The carrier sets the distance between a small motor and a geared propeller shaft, and holds both in a pod. Origin: rotor axis, at the pod's lower rim.

- Motor: 8.5 diameter, 20 long, axis x = -9.45, front face z = 17; pushed in from below. It loses up to 4 W as heat.
- Bearings: two, 5 outside, 2.5 wide, undersides at z = 3.2 and 14.0.
- Gear: hub from z = 16.5, rim from 18, radius 8.25; tooth force 2.3 N.
- Pod: inside radius 14.6, open toward -x. Three 3.0 mm bosses end at z = 5.0, radius 10.3, at 60, -60 and -120 deg, for 1.4 mm screws from below. Cover faces clamp at z = 2.3.
- A leg fills x above 6.8 up to z = 3.9, between y = -8.45 and 8.45, its corners rounded 1.5 mm.
- Lamp board: top face z = 4, screw at (-5.5, 8.2).

The propeller pulls up with 1.2 N and turns at up to 5,600 rpm. We need 400,000 a year.

Gear centres must hold while the motor is hot, so motor and bearings share one moulding in glass-filled nylon, which keeps its grip when warm.

The motor's sleeve is bored 8.44 mm, 0.06 under the can, and grips over 7 mm. Below that the bore opens slightly so the motor starts easily. A rib beside the sleeve hooks over the motor's front face and keeps it from creeping up. It is too weak to stop the press: pushing the motor in takes about 280 N (7.5 MPa on 187 mm2, friction 0.2), and the hook's root, 1.3 x 0.7 mm, shears at about 70 N. A tool against the can's front face must therefore stop the motor at z = 17. The bearing seats are 4.95 mm in a slim tower, one entered from each end.

The tower carries the gear's side load above its upper bearing, so a gusset runs from it to each of the three screws. Round each pod boss stands a partial cup with a 3.1 mm bore, which locates the carrier before the screws go in. Pads below the flange fill the space from 4.0 down to 2.3 mm, so the screws clamp solid material. The 1.0 mm flange stops at x = 6.7, clear of the leg, and is cut away between the gussets to save mass.

The part in CadQuery (millimetres):

```python
"""Motor carrier."""

import math
import cadquery as cq

WALL = 1.0
THIN = 0.9
DRAFT = 1.0
RIB_DRAFT = 0.7
LEAD_IN = 0.3
SMALL_PILOT = 1.1
SMALL_CLEAR = 1.6
SMALL_BOSS = 3.0
WELL_DEPTH = 1.3
POD_R = 15.5
LEG_TOP = (6.8, 13.8, 10, 4.6)
POD_SCREW_R = 10.3
POD_SCREW_ANGLES = (60, -60, -120)
CUP_D, CUP_H = 5, 2.4  # the carrier's pilots round the pod's bosses
MODULE = 0.3
GEAR_TEETH = 54
PINION_TEETH = 9
CENTRES = MODULE * (GEAR_TEETH + PINION_TEETH) / 2
MOTOR_D = 8.5
MOTOR_FACE = 17.0
MOTOR_GRIP, MOTOR_TUBE, MOTOR_LAND = MOTOR_D - 0.06, 14, 7
BEARING_D, BEARING_W, BEARING_Z = 5, 2.5, (3.2, 14.0)  # MR52ZZ
FLANGE_Z = 4.0
LAMP_SCREW = (-5.5, 8.2)


def slab(x0, x1, y0, y1, z0, z1, draft=DRAFT):
    """A rectangle raised from z0 to z1; it narrows toward z1 by the draft."""
    less = 2 * abs(z1 - z0) * math.tan(math.radians(draft))
    return (
        cq.Workplane("XY", origin=((x0 + x1) / 2, (y0 + y1) / 2, z0))
        .rect(x1 - x0, y1 - y0)
        .workplane(offset=z1 - z0)
        .rect(x1 - x0 - less, y1 - y0 - less)
        .loft(ruled=True)
    )


def peg(d, z0, z1, at=(0, 0), draft=RIB_DRAFT):
    """A round boss or hole of diameter d at z0; it narrows toward z1 by the draft."""
    h = abs(z1 - z0)
    tip = d / 2 - h * math.tan(math.radians(draft))
    way = cq.Vector(0, 0, math.copysign(1, z1 - z0))
    return cq.Workplane(obj=cq.Solid.makeCone(d / 2, tip, h, cq.Vector(at[0], at[1], z0), way))


def polar(r, angle):
    return r * math.cos(math.radians(angle)), r * math.sin(math.radians(angle))


def screw_boss(at, z0, z1, d=SMALL_BOSS):
    """A boss that is d across at its free end z0 and stands on a wall at z1."""
    return peg(d, z0, z1, at, -RIB_DRAFT)


def pilot(at, z0, z1, d=SMALL_PILOT):
    return cq.Workplane("XY", origin=(at[0], at[1], z0)).circle(d / 2).extrude(z1 - z0)


def lead_in(d, z, way, at=(0, 0)):
    """The chamfer at the mouth z of a bore that runs along way."""
    return peg(d + 2 * LEAD_IN + 0.2, z - way * 0.1, z + way * (LEAD_IN + 0.1), at, 45)


def rib(a, b, z0, z1, thick=THIN):
    """A straight rib from a to b in the plan; it is thick at its free edge z0 and stands on a wall at z1."""
    dx, dy = b[0] - a[0], b[1] - a[1]
    return (
        slab(0, math.hypot(dx, dy), -thick / 2, thick / 2, z0, z1, -RIB_DRAFT)
        .rotate((0, 0, 0), (0, 0, 1), math.degrees(math.atan2(dy, dx)))
        .translate((a[0], a[1], 0))
    )


POD_SCREWS = [polar(POD_SCREW_R, angle) for angle in POD_SCREW_ANGLES]
WELL_TOP = WELL_DEPTH + WALL

motor, z0, z1 = (-CENTRES, 0), FLANGE_Z, FLANGE_Z + WALL
top, seat, edge, cup = BEARING_Z[1] + BEARING_W, BEARING_D - 0.05, POD_SCREWS[0][1] + 1.8, z1 + CUP_H
gusset = [(2.6, z0), (POD_SCREW_R - 1.8, z0), (POD_SCREW_R - 1.8, cup), (2.6, top - 7)]

x0, x1 = -7.6, LEG_TOP[0] - 0.1
carrier = (
    cq.Workplane("XY", origin=((x0 + x1) / 2, 0, z0))
    .rect(x1 - x0, 2 * edge)
    .extrude(WALL)
    .edges("|Z")
    .fillet(1.9)
    .union(peg(MOTOR_D + 1.9, z0, MOTOR_TUBE, motor))
    .union(peg(BEARING_D + 1.9, z0, top))
    .union(peg(BEARING_D + 1.9, z0, BEARING_Z[0]))
    .union(screw_boss(LAMP_SCREW, z1 + 2.5, z0))
    # its tip keeps the motor from creeping up; a tool stops it in the press
    .union(slab(-6.6, -2.9, -0.8, 0.8, z0, MOTOR_FACE + 0.7, RIB_DRAFT))
)

# each of the three screws has a half cup that pilots on the pod's boss, and a gusset from there to the bearings' tower
web = rib((2.6, 0), (POD_SCREW_R, 0), top - 7, z0).intersect(
    cq.Workplane("XZ").polyline(gusset).close().extrude(2, both=True)
)
for angle, at in zip(POD_SCREW_ANGLES, POD_SCREWS):
    carrier = (
        carrier.union(peg(SMALL_BOSS + 0.4, z0, WELL_TOP, at))
        .union(peg(CUP_D, z0, cup, at))
        .union(web.rotate((0, 0, 0), (0, 0, 1), angle))
    )
carrier = carrier.union(rib(motor, POD_SCREWS[2], cup - 0.4, z0))

# the bores of the motor and the bearings
carrier = (
    carrier.cut(pilot(motor, 0, MOTOR_FACE, MOTOR_GRIP))
    .cut(peg(MOTOR_GRIP + 0.01, MOTOR_TUBE - MOTOR_LAND, 0, motor, -RIB_DRAFT))
    .cut(pilot((0, 0), 0, BEARING_Z[0] + BEARING_W, seat))
    .cut(pilot((0, 0), BEARING_Z[1], 20, seat))
    .cut(peg(BEARING_D - 0.8, BEARING_Z[1] + 0.1, 5))
)

for angle, at in zip(POD_SCREW_ANGLES, POD_SCREWS):
    carrier = (
        carrier.cut(pilot(at, 0, 8, SMALL_CLEAR))
        .cut(screw_boss(at, z1, cup + 1, SMALL_BOSS + 0.1))
        .cut(lead_in(SMALL_BOSS + 0.1, cup, -1, at))
        .cut(slab(POD_SCREW_R + 0.4, POD_R, -3, 3, z1, cup + 1, -DRAFT).rotate((0, 0, 0), (0, 0, 1), angle))
    )

# the window lies behind the lamp
window = cq.Workplane("XY", origin=(-0.2, 7.4, 0)).rect(4.4, 4.8).extrude(8).edges("|Z").fillet(1)
carrier = carrier.cut(pilot(LAMP_SCREW, 0, 12)).cut(window)

# lighten the flange between the gussets
for angle, wide in ((0, 12), (-90, 3)):
    opening = (
        cq.Workplane("XY")
        .polyline([(BEARING_D - 0.6, -1.2), (POD_R, -wide), (POD_R, wide), (BEARING_D - 0.6, 1.2)])
        .close()
        .extrude(z1 + 0.1)
        .edges("|Z and <X")
        .fillet(0.8)
    )
    carrier = carrier.cut(opening.rotate((0, 0, 0), (0, 0, 1), angle))

carrier = (
    carrier.cut(lead_in(MOTOR_D, z0, 1, motor))
    .cut(lead_in(seat, BEARING_Z[0], 1))
    .cut(lead_in(seat, top, -1))
)

result = carrier
```
